- Locks a chair's armrest at its height, and frees it when a finger lifts a button at the front.
- Datum: the pivot, a fixed 6 mm pin across the armrest; y rearward, z up.
- It carries one end of a 6 mm lock pin at y = 0, z = -120, which must swing 8 mm forward to release.
- A steel bar, 6 mm thick, stands in the middle, with its front edge at y = -33. The part's long leg has from 3 to 8 mm from the bar's middle, on one side. A second leg on the other side shares the load.
- Return spring: 8 mm outside, pressing down at y = -40, z = -16, with 18 N at rest and 25 N released.
- Front wall of the armrest: outer face at y = -50, with a window 13 mm wide from z = -34 up.
- Load: 225 N of compression along the leg, half of the 450 N that the armrest must bear.
- 60,000 a year.

The part is a lever with a long leg down to the lock pin and a short arm forward to the finger.

The leg is a strut 120 mm long. At 14 x 4 mm in PA6-GF30, with a modulus of 6,000 MPa, it buckles at about 300 N, against 225 N of load. At 3 mm it would buckle near 130 N. Four millimetres also fits the gap beside the bar.

The forward arm passes ahead of the bar and widens there to a 12 mm button, centred in the window. The button's lip stands 57 mm ahead of the pivot and about 7 mm outside the wall. Lifting it 4 mm swings the pin 8.5 mm. The finger needs 18 x 40 / 57 = 13 N at first and 18 N at the end.

A 5.5 mm spigot centres the spring. The pivot hole is 6.2 mm so that the latch turns freely; the lock pin's hole is 6.0 for a press fit.

Injection moulding makes leg, button and spigot together, parted across the thickness.

The part in CadQuery (millimetres):

```python
"""Latch. Drawn from the middle of the armrest's foot, so the pivot is at y = 8, z = 179; x = 0 is the leg's face toward the bar, 3.5 mm from the bar's middle."""

from math import atan2, copysign, cos, radians, tan
import cadquery as cq

LATCH_PIVOT = (8, 179)
LATCH_PIN = (8, 59)
LATCH_SPRING = (-32, 163)
LATCH_T = 4
LATCH_X = 3.5
DOWEL_D = 6
DRAFT = tan(radians(0.6))


def path(wp, corners, inset=0.0):
    """A closed line through (x, y, radius) corners, moved by inset to its left; it runs anticlockwise."""
    points, bends = [cq.Vector(*c[:2]) for c in corners], []
    for k, corner in enumerate(corners):
        a = (points[k] - points[k - 1]).normalized()
        b = (points[(k + 1) % len(points)] - points[k]).normalized()
        turn, left = atan2(a.cross(b).z, a.dot(b)), cq.Vector(0, 0, 1).cross(a + b).normalized()
        point = points[k] + left * (inset / cos(turn / 2))
        r = corner[2] - copysign(inset, turn) if len(corner) > 2 else 0
        reach = r * tan(abs(turn) / 2)
        middle = point + left * copysign(r / cos(turn / 2) - r, turn)
        bends.append([(p.x, p.y) for p in (point - a * reach, middle, point + b * reach)])
    wp = wp.moveTo(*bends[-1][2])
    for corner, (start, middle, end) in zip(corners, bends):
        wp = wp.lineTo(*start)
        if len(corner) > 2:
            wp = wp.threePointArc(middle, end)
    return wp.close()


def prism(corners, height, draft):
    """The outline raised from the YZ plane to height; it shrinks by draft for each mm of the way."""
    base = path(cq.Workplane("YZ"), corners)
    return path(base.workplane(offset=height), corners, draft * abs(height)).loft(ruled=True)


def peg(d, z0, z1, x=0, y=0, draft=DRAFT):
    """A drafted round, d across at z0."""
    height = z1 - z0
    return cq.Workplane(obj=cq.Solid.makeCone(d / 2, d / 2 - draft * height, height, cq.Vector(x, y, z0)))


y, z = LATCH_SPRING
side = [
    (LATCH_PIN[0] - 7, LATCH_PIN[1] - 9, 6.5),
    (LATCH_PIN[0] + 7, LATCH_PIN[1] - 9, 6.5),
    (LATCH_PIN[0] + 7, LATCH_PIVOT[1] + 7, 6.5),
    (-3, LATCH_PIVOT[1] + 7, 8),
    (-24, z, 5),
    (-36, z),
    (-36, z - 9, 2),
    (LATCH_PIN[0] - 7, z - 17, 10),
]
trigger = [(-42, z, 1), (-42, 154.5), (-49, 153, 1.5), (-49, 149.5, 1.5), (-42, 149), (-42, 146), (-38.5, 146), (-38.5, z - 4), (-27, z - 4), (-27, z)]

result = (
    prism(side, LATCH_T, 2 * DRAFT)
    .pushPoints([LATCH_PIVOT]).hole(DOWEL_D + 0.2)
    .pushPoints([LATCH_PIN]).hole(DOWEL_D)
)
for x in (-LATCH_X - 6, 6 - LATCH_X):
    result = result.union(prism(trigger, x, 2 * DRAFT))
result = result.union(peg(5.5, z - 1, z + 4, 0, y))
```
